- Fork end for the push-pull rods that link the drive and the poles of a circuit breaker. 1200 a year.
- Datum: pin axis. The pin is 16 mm in diameter; its head and clip hold 44 mm between them.
- It takes a lever of 20 mm rolled plate, which may be 1.3 mm thicker. The lever is rounded to 20 mm radius about the pin and widens to a 35 mm radius hub, 85 mm away. Its centre line swings to within 49° of the rod's.
- The rod is a 36 mm tube with an M30 x 2 thread, 50 mm deep. Its end stands 94 mm from the pin axis, behind a 15 mm lock nut. The length must be adjustable at assembly.
- Load, either way: three poles x 900 N m (estimate) on a 65 mm arm = 41.5 kN.
- 10,000 operations, in damp outdoor air under covers.

The rod pushes and pulls with 41.5 kN, and the lever swings deep into the fork. I make the clevis from 44 mm square bar in C45. The shank is turned and threaded, the slot milled, and both eyes reamed in one pass so that the pin goes through straight.

The slot is 22 mm wide, so beside the pin even a plate 1.3 mm over its size runs free. That leaves two arms of 11 mm. Beside the pin they have 2 x 11 x (44 - 16) = 616 mm², or 67 MPa.

The lever sets the slot's depth. At 49° its widening edge reaches about 60 mm into the fork, so the slot runs 64 mm from the pin. Its floor corners have a 4 mm radius, because the arms pull there. One of 6.5 mm would foul the lever: the corners would leave only 21.0 mm at 60 mm into the fork, and a lever of 21.3 mm plate would jam by 0.3 mm. The 4 mm radius keeps the full 22 mm to that depth. The arms carry only 41,500 / (2 x 11 x 44) = 43 MPa there. The body ends at 74 mm.

The M30 x 2 shank is 50 mm long. With the lock nut and a 5 mm gap for adjustment, 30 mm stay engaged in the tube.

The model, in FreeCAD:

```python
"""Clevis."""

import FreeCAD as App
import Part
from FreeCAD import Vector

X = Vector(1, 0, 0)
Y = Vector(0, 1, 0)
PIN_D = 16
FORK_W = 44
FORK_GAP = 22
FORK_ROOT = 4
CLEVIS_L = 74
CLEVIS_SLOT = 64
CLEVIS_SHANK = 50
ROD_THREAD = 30


def fork_slot(reach):
    half = FORK_W / 2
    slot = Part.makeBox(FORK_W, FORK_GAP, 2 * reach, Vector(-half, -FORK_GAP / 2, -reach))
    corners = [e for e in slot.Edges if e.BoundBox.XLength > FORK_W / 2]
    return slot.makeFillet(FORK_ROOT, corners)


def fork(length, slot):
    """A square fork along z, with its pin along y at the origin."""
    half = FORK_W / 2
    left = Vector(-half, -half, 0)
    right = Vector(half, -half, 0)
    top_right = Vector(half, -half, length)
    top_left = Vector(-half, -half, length)
    outline = Part.Wire([
        Part.Arc(left, Vector(0, -half, -half), right).toShape(),
        Part.makeLine(right, top_right),
        Part.makeLine(top_right, top_left),
        Part.makeLine(top_left, left),
    ])
    body = Part.Face(outline).extrude(Y * FORK_W)
    pin = Part.makeCylinder(PIN_D / 2, FORK_W, Vector(0, -half, 0), Y)
    return body.cut(fork_slot(slot)).cut(pin)


shank = Part.makeCylinder(ROD_THREAD / 2, CLEVIS_SHANK, Vector(0, 0, CLEVIS_L))

result = fork(CLEVIS_L, CLEVIS_SLOT).fuse(shank).removeSplitter()
Part.show(result)
```
